Two roller bearings sit on one stepped steel shaft, and this part holds their inner rings 146 mm apart. The first bearing has a 120 mm bore and an inner ring about 143 mm across; the second has a 100 mm bore and an inner ring about 119 mm across. Between them the first bearing's 120 mm seat runs on for 6 mm; then the shaft is 119 mm thick and steps down to 100 mm, 11 mm short of the second bearing. The housing round the shaft narrows to 138 mm near that bearing and turns against the shaft. An end plate clamps the whole stack with four M12 screws, about 280 kN together. The space is shut in between sealed bearings. 120 a year are needed.

The clamping force runs straight through this part, so its ends must be parallel and its wall must not yield. It is turned from 42CrMo4 tube, quenched and tempered, and both ends are ground.

The outside is 130 mm, which leaves 4 mm to the turning housing at its narrowest. The bore is 120.2 mm, so it slides over the thick part of the shaft. That leaves a wall of 4.9 mm: 280 kN on 1,926 mm² is 145 MPa in plain compression, which even C45 would bear, but bending at the second bearing's end comes on top.

The second bearing's ring is too small for a plain tube of this bore to press on. The last 40 mm therefore close in to a 100.2 mm bore, and the outside tapers to 114 mm, so that the end touches only the inner ring. The shaft's step must stop 1 mm short of this inner floor, so that the rings are clamped and not the step. The shaft's designer is therefore asked to move the step back 30 mm, to 41 mm short of the second bearing; at 11 mm it would stop this part 29 mm short of the first bearing.

The length of this end and the steel come from bending. The ring presses on the end at a mean diameter of 107 mm and the wall stands at 125 mm, so the force is 9 mm out of line: 280 kN × 9 mm round 393 mm is 6.4 kN mm on each millimetre. A 10 mm floor would take about a third of that and leave the wall over 4, three times the 1.4 at which it yields in C45 (4.9 mm at 340 MPa). The 40 mm floor hardly tilts and leaves the wall about 0.7: 6 × 700 N / (4.9 mm)² is 175 MPa, and with the 145 MPa of compression the wall bears about 320 MPa. That is too near the limit of C45, but half of the 650 MPa at which quenched and tempered 42CrMo4 yields.

CAD program (build123d, mm):

```python
"""Hub spacer."""

import math
from collections import namedtuple
from build123d import *

UP = (0, 0, 1)
FAR = (0, 1, 0)
BACK = (1, 0, 0)


def rounded(*corners):
    """A face through corners (u, v) or (u, v, radius)."""
    points, runs = [Vector(c[0], c[1]) for c in corners], []
    for k, corner in enumerate(corners):
        here, radius = points[k], corner[2] if len(corner) > 2 else 0
        back, ahead = (points[k - 1] - here).normalized(), (points[(k + 1) % len(points)] - here).normalized()
        half = math.radians(back.get_angle(ahead)) / 2
        leg = radius / math.tan(half)
        runs.append((here + back * leg, here + (back + ahead).normalized() * (radius / math.sin(half) - radius), here + ahead * leg) if radius else (here,))
    edges = []
    for run, following in zip(runs, runs[1:] + runs[:1]):
        if len(run) == 3:
            edges.append(Edge.make_three_point_arc(*run))
        edges.append(Edge.make_line(run[-1], following[0]))
    return Face(Wire(edges))


def turned(profile, at=(0, 0, 0), way=UP):
    """A profile of corners (radius, height), revolved about the line through at along way."""
    return Plane(at, z_dir=way) * Solid.revolve(Plane.XZ * rounded(*profile), 360, Axis.Z)


def cut_away(*solids):
    add(list(solids), mode=Mode.SUBTRACT)


def face_plane(at, way):
    """The plane at a spot, with z out of the work."""
    return Plane(at, x_dir=FAR if abs(way[0]) > 0.99 else Vector(BACK) - Vector(way) * way[0], z_dir=-Vector(way))


def drill(groups):
    for holes in groups:
        r = holes.d / 2
        if holes.kind == "sink":
            profile = [(0, -r), (r + 1, 1), (0, 1)]
        elif holes.thread:
            profile = [(0, -holes.depth), (r, -holes.depth), (r, -holes.thread_depth), (holes.thread / 2, -holes.thread_depth), (holes.thread / 2, 1), (0, 1)]
        else:
            profile = [(0, -holes.depth - 0.6 * r * (holes.kind == "point")), (r, -holes.depth), (r, 1), (0, 1)]
        tool = turned(profile)
        cut_away(*[face_plane(spot, holes.way) * tool for spot in holes.spots])


HUB_BEARING, HUB_BEARING_Y = (120, 180, 60), -80
NOSE_BEARING_Y = 126
HUB_SHOULDER = HUB_BEARING_Y + HUB_BEARING[2]
Lathework = namedtuple("Lathework", "outside inside holes")
HUB_SPACER_LENGTH, HUB_SPACER_FLOOR = NOSE_BEARING_Y - HUB_SHOULDER, 40  # the nose bearing presses 9 inside the wall's middle; a short floor would tilt and bend the wall
HUB_SPACER = Lathework(
    [(65, 0), (65, HUB_SPACER_LENGTH - 9), (57, HUB_SPACER_LENGTH - 3), (57, HUB_SPACER_LENGTH)],
    [(61, 0), (60.1, 0.9), (60.1, HUB_SPACER_LENGTH - HUB_SPACER_FLOOR), (50.1, HUB_SPACER_LENGTH - HUB_SPACER_FLOOR), (50.1, HUB_SPACER_LENGTH)], [])


def lathe_blank(work):
    ends = [(0, work.outside[0][1]), (0, work.outside[-1][1])]
    return turned(work.outside + (work.inside or ends)[::-1])


work = HUB_SPACER

with BuildPart() as piece:
    add(lathe_blank(work))
    drill(work.holes)

result = piece.part
```
